- Job: hold the drive that tilts a rover's camera head. 3 a year.
- Datum: the tilt axis is z; z = 0 is the face that meets the output collar.
- Collar: spigot Ø42 × 14, entering at z = 0. Six M2.5 screws on radius 17.5 run from the gear into it.
- Gear ring: Ø40 × 5, seated at z = 24.2.
- Motor cartridge: Ø44, z = 31.5 to 61.5, slides out at the far end. An M3 set screw from +x holds it at z = 34.5, with its tip at radius 21.
- Lid: 50 mm square, at z = 76, four M2.5 at x, y = ±19.5.
- Pan plate: flat, at x = 27, spanning z = 13 to 71. Four M3 at y = ±20, z = 18 and 66.
- Three thin cables enter from +x beside the lid.
- Load: 11 N m peak about z. Outdoors, dust.

Everything inside is round and on one axis, while the mount is flat. A 50 mm square block serves both, and leaves 3 mm of wall beside the Ø44 bore. At three a year I mill it from 6061, from both ends and then from the mounting side.

The bores step from Ø42 at the collar to a Ø30 web, then Ø40 for the gear and Ø44 for the cartridge. The web is 10.2 mm thick, and the six screws clamp gear and collar against its two faces.

A pad 2 mm high and 56 mm long brings the mounting face out to x = 27. The peak torque pulls on screws 40 mm apart: 11 / 0.04 = 275 N, or 138 N for each of two, which is light for M3. Their threads are 6 mm deep and sit in the corners, clear of the bore.

A notch 7 mm wide at the lid's end lets the cables in. It is 5 mm deep and opens straight into the motor's bore, so left open it would let dust in too. Once the lid is on, I have the notch and the lid's slot above it filled round the cables with peelable neutral-cure silicone. This is done before the head's cheek goes on over the lid, and the silicone is wiped flush, because the cheek turns only 1 mm from the lid's face. Whoever takes the lid off peels the silicone out first, and fills the gap afresh afterwards. The corners away from the plate have a 6 mm radius; those beside it stay sharp.

The model, in CadQuery:

```python
"""Tilt housing."""

import cadquery as cq

CASE = 50
CASE_CORNER = 6
HEAD_LEN = 76
LID_SCREW = 19.5
SPIGOT_D, SPIGOT_LEN = 42, 14
BEARING_D = 30
GEAR_D = 40
GEAR_SCREW_R = 17.5
CUP_Z = 7
GEAR_Z = CUP_Z + 17.2
STATOR_Z = 45.5
SKIRT_Z, LOCK_Z, LOCK_R = STATOR_Z - 14, STATOR_Z - 11, 21  # the carrier's end, and the tip of the set screw that holds it
ROOM_D = 44
PAN_PLATE, PAN_SCREW, TILT_PAD, TILT_FACE = (58, 50, 7), (24, 20), 2, 42
PITCH = {2: 0.4, 2.5: 0.45, 3: 0.5, 4: 0.7}
CLEAR = {2: 2.4, 2.5: 2.9, 3: 3.4, 4: 4.5}
LEAD = 0.5


def corners(x, y):
    return [(x, y), (-x, y), (-x, -y), (x, -y)]


def tapped(places, d, depth):
    """A blind thread, with the core hole two pitches deeper."""
    return places.cboreHole(d - PITCH[d], d, depth, depth + 2 * PITCH[d])


def gear_seats(length):
    """The inside of every drive housing: collar seat, web, the gear's seat, and the bore for the motor's carrier."""
    return (
        cq.Workplane("XZ")
        .polyline([
            (0, 0),
            (SPIGOT_D / 2 + LEAD, 0),
            (SPIGOT_D / 2, LEAD),
            (SPIGOT_D / 2, SPIGOT_LEN),
            (BEARING_D / 2, SPIGOT_LEN),
            (BEARING_D / 2, GEAR_Z),
            (GEAR_D / 2, GEAR_Z),
            (GEAR_D / 2, SKIRT_Z),
            (ROOM_D / 2, SKIRT_Z),
            (ROOM_D / 2, length - LEAD),
            (ROOM_D / 2 + LEAD, length),
            (0, length),
        ])
        .close()
        .revolve(360, (0, 0, 0), (0, 1, 0))
    )


web = cq.Workplane("XY", origin=(0, 0, GEAR_Z))
top = cq.Workplane("XY", origin=(0, 0, HEAD_LEN))
pad_face = cq.Workplane("YZ", origin=(CASE / 2 + TILT_PAD, 0, 0))

# It lies on its +x side, which has sharp corners.
housing = (
    cq.Workplane("XY")
    .box(CASE, CASE, HEAD_LEN, centered=(True, True, False))
    .edges("|Z and <X")
    .fillet(CASE_CORNER)
)
pad = (
    cq.Workplane("XY", origin=(CASE / 2, 0, TILT_FACE))
    .box(TILT_PAD, CASE, PAN_PLATE[0] - 2, centered=(False, True, True))
)
housing = housing.union(pad).cut(gear_seats(HEAD_LEN))

housing = (
    housing.copyWorkplane(web)
    .polarArray(GEAR_SCREW_R, 30, 360, 6)
    .hole(CLEAR[2.5], GEAR_Z - SPIGOT_LEN)
)
housing = (
    housing.copyWorkplane(pad_face)
    .pushPoints([(0, LOCK_Z)])
    .hole(3, CASE / 2 + TILT_PAD - LOCK_R)
)

housing = tapped(housing.copyWorkplane(top).pushPoints(corners(LID_SCREW, LID_SCREW)), 2.5, 5)
housing = tapped(
    housing.copyWorkplane(pad_face).pushPoints([(y, TILT_FACE + z) for z, y in corners(*PAN_SCREW)]), 3, 6
)

# the head cable comes in here; silicone fills the notch round it at assembly
notch = (
    cq.Workplane("YZ", origin=(CASE / 2, 0, 0))
    .center(0, HEAD_LEN + 1)
    .slot2D(12, 7, 90)
    .extrude(-5)
)
result = housing.cut(notch)
```
